This arm carries one drive wheel of an indoor robot and lets it move 5.7 degrees up and down. From its pivot, a 10 mm pin in two plastic bushes (12 mm outside, 10 mm long, 1 mm flanges) between ears 26.2 mm apart, the 15 mm axle lies 100 mm behind and 38.5 mm higher, with a flat on top for an M8 set screw; along a line from the pivot that rises 25 degrees to the rear, a fixed 10 mm post stands square to it at 161 mm, with a spring above and rubber stops whose faces lie 18 mm below and 28 mm above the line. The tyre runs 42 mm outboard of the arm's middle and carries up to 295 N while it pushes with 145 N, with 12 N m on the axle; 2,000 arms a year are needed.

All the functions lie in one plane, so the arm is a flat outline, laser-cut from S235 plate. Both sides are faced, and pivot and axle bores are reamed in one set-up, which keeps the wheel parallel to its pivot. Zinc protects it.

The ears give the thickness: 26.2 mm less two flanges and 0.2 mm of play is 24 mm. That width is needed for the bushes. The tyre's offset twists the arm with 295 × 42 = 12.4 N m; over bush centres 16 mm apart that is 775 N each. With the wheel's push and the direct load added, the outer bush takes about 950 N, or 9.5 MPa on the plastic.

The tail is 12 mm thick, which leaves 17 mm to each stop. Its hole is 14 mm for the 10 mm post, and its centre lies at 161.8 mm, the middle of the post's path as the arm swings. The stop's 183 N bends the tail by only 9 MPa.

Round the axle the arm keeps at least 10 mm of steel, threaded from above for the set screw.

The model, in build123d:

```python
"""Swing arm, with its pivot at the origin. The line that rises 25 degrees on the robot is drawn level here, along +y."""

from math import asin, atan2, cos, degrees, hypot, radians, sin, tan
from build123d import *

WHEEL_D = 165
AXLE_SEAT_D = 15
ARM_T = 24
PIVOT_Y = -100
PIVOT_Z = 44
ARM_TILT = 25
ARM_NOSE_R = 11
ARM_BOSS_R = 18
ARM_END = 176
ARM_TAIL_T = 12
ARM_CHAMFER = 0.5
BUSH_D = 12
SPRING_Y = 161
SPRING_POST_HOLE, SPRING_POST_HOLE_Y = 14, SPRING_Y + 0.8  # in the middle of the post's travel
DOWN = (Align.CENTER, Align.CENTER, Align.MAX)


def polar(r, angle):
    return r * cos(radians(angle)), r * sin(radians(angle))


AXLE_Z = WHEEL_D / 2


def holes(*rows):
    """A sketch of round holes from (diameter, points) rows; a tapped hole has its thread's diameter."""
    with BuildSketch() as sketch:
        for d, points in rows:
            with Locations(*points):
                Circle(d / 2)
    return sketch.sketch


AXLE_AT = tuple((Rot(-ARM_TILT, 0, 0) * Pos(0, -PIVOT_Y, AXLE_Z - PIVOT_Z)).position)[1:]


def arm_outline():
    (y, z), end = AXLE_AT, ARM_END
    lean = degrees(atan2(z, y) - asin((ARM_BOSS_R - ARM_NOSE_R) / hypot(y, z)))  # of the lower edge, which touches nose and boss
    under = ARM_NOSE_R - ARM_TAIL_T
    nose, boss, heel = polar(ARM_NOSE_R, lean - 90), Vector(y, z) + Vector(polar(ARM_BOSS_R, lean - 90)), Vector(y, z) + Vector(polar(ARM_BOSS_R, -35))
    knee = (heel.X + (under - heel.Y) * tan(radians(35)), under)
    with BuildSketch() as outline:
        with BuildLine():
            ThreePointArc((0, ARM_NOSE_R), (-ARM_NOSE_R, 0), nose)
            Line(nose, boss)
            ThreePointArc(boss, (y, z - ARM_BOSS_R), heel)
            Polyline(heel, knee, (end, under), (end, ARM_NOSE_R), (0, ARM_NOSE_R))
        make_face()
        fillet(outline.vertices().group_by(Axis.X)[-1], 3)
        fillet(outline.vertices().sort_by_distance((*knee, 0))[0], 12)
    return outline.sketch


with BuildPart() as arm:
    with BuildSketch(Plane.YZ):
        add(arm_outline())
        add(holes((BUSH_D, [(0, 0)]), (AXLE_SEAT_D, [AXLE_AT])), mode=Mode.SUBTRACT)
    extrude(amount=ARM_T / 2, both=True)
    chamfer([e for e in arm.edges().filter_by(GeomType.CIRCLE) if e.is_closed], ARM_CHAMFER)
    with Locations((0, AXLE_AT[0], ARM_NOSE_R)):
        Cylinder(8 / 2, ARM_NOSE_R - AXLE_AT[1], align=DOWN, mode=Mode.SUBTRACT)
    with Locations((0, SPRING_POST_HOLE_Y, 0)):
        Hole(SPRING_POST_HOLE / 2)

result = arm.part
```
